A floor robot charges through two of these contacts, 200,000 a year, each carrying 0.6 A at 19 V. Measured from the floor below the middle of the contact, a sprung pin of the dock presses up against it at 10.2 mm, through a 14.6 mm square opening in the robot's base, which lies between 11 and 13.5 mm; inside, a plastic post about 6 mm across, bored for a 2.9 mm screw and with its top at 20.5 mm, stands 12.5 mm to the outer side, and a 1.2 mm wire arrives from the inner side. The robot drives forward over the dock's pin at every docking, which wipes the contact from front to rear, in dust and sometimes on damp floors.

One strip of metal can be the contact, the bracket and the solder lug. Brass 0.8 mm thick bends and solders well, and nickel plating guards it against damp and wear. At 200,000 a year it comes from a progressive die.

The contact pad is 14 mm square and fills the opening with 0.3 mm to spare on each side. It stands 0.8 mm proud of the base, so the pin meets metal first. Its outer edge turns up and then out, into a tab that rests on the post 10.3 mm above the pad's lower face. A 3.2 mm hole in the tab takes a 2.9 mm screw.

The inner edge turns up into a lug 5 mm high for the wire, away from the wiped face. Every bend has an inside radius of 0.8 mm, equal to the thickness.

The front edge turns up as well. Cut square, it would meet the pin with a step of up to 0.8 mm at each docking. The bend's outside radius is 1.6 mm, so 0.8 mm up it slopes at 60°, and less below that, and it pushes the pin down. The rear edge is the same, since the same part, turned round, serves the robot's other side. Each lip is 9 mm wide and 3 mm high, within the pad's 14 mm, and guides a pin that crosses within 4.5 mm of the pad's middle. Notches at the corners, 2 mm deep, keep the bends apart.

The model, in CadQuery:

```python
"""Charging plate. The origin is the middle of the pad's lower face, 10.2 mm above the floor; y points to the outer side and z up."""

import cadquery as cq

CLEAR = 3.2
PLATE_Y = 33.5
PLATE_W = 14
PLATE_T = 0.8
PLATE_Z = 10.2
PLATE_SEAT = 20.5
PLATE_SCREW_Y = 46


def rounded(body, r, *centres):
    """The body with the edges whose middles are nearest to those points rounded."""
    edges = [body.edges(cq.selectors.NearestToPointSelector(c)).val() for c in centres]
    return body.newObject(edges).fillet(r)


PLATE_BEND = PLATE_T  # inside radius
PLATE_LEG, PLATE_TAB = 5, 9.5
PLATE_LIP_W, PLATE_LIP_H, PLATE_NOTCH = 9, 3, 2  # lips at the front and rear lead the dock's pin in; notches part their bends from the others

half, t, rise = PLATE_W / 2, PLATE_T, PLATE_SEAT - PLATE_Z

section = (
    cq.Workplane("YZ")
    .polyline([(-half, PLATE_LEG), (-half, 0), (half, 0), (half, rise), (half + PLATE_TAB, rise), (half + PLATE_TAB, rise + t),
               (half - t, rise + t), (half - t, t), (t - half, t), (t - half, PLATE_LEG)])
    .close()
    .extrude(half, both=True)
)
section = rounded(section, PLATE_BEND + t, (0, -half, 0), (0, half, 0), (0, half - t, rise + t))
section = rounded(section, PLATE_BEND, (0, t - half, t), (0, half - t, t), (0, half, rise))

lips = (
    cq.Workplane("XZ")
    .polyline([(-half, PLATE_LIP_H), (-half, 0), (half, 0), (half, PLATE_LIP_H),
               (half - t, PLATE_LIP_H), (half - t, t), (t - half, t), (t - half, PLATE_LIP_H)])
    .close()
    .extrude(PLATE_LIP_W / 2, both=True)
)
lips = rounded(lips, PLATE_BEND + t, (-half, 0, 0), (half, 0, 0))
lips = rounded(lips, PLATE_BEND, (t - half, 0, t), (half - t, 0, t))

notches = (
    cq.Workplane("XZ")
    .pushPoints([(-half, 0), (half, 0)])
    .rect(2 * PLATE_NOTCH, 2 * PLATE_NOTCH)
    .extrude(half + 1, both=True)
)
screw_hole = (
    cq.Workplane("XY", origin=(0, PLATE_SCREW_Y - PLATE_Y, rise - 1))
    .circle(CLEAR / 2)
    .extrude(2)
)

result = section.cut(notches).union(lips).cut(screw_hole)
```
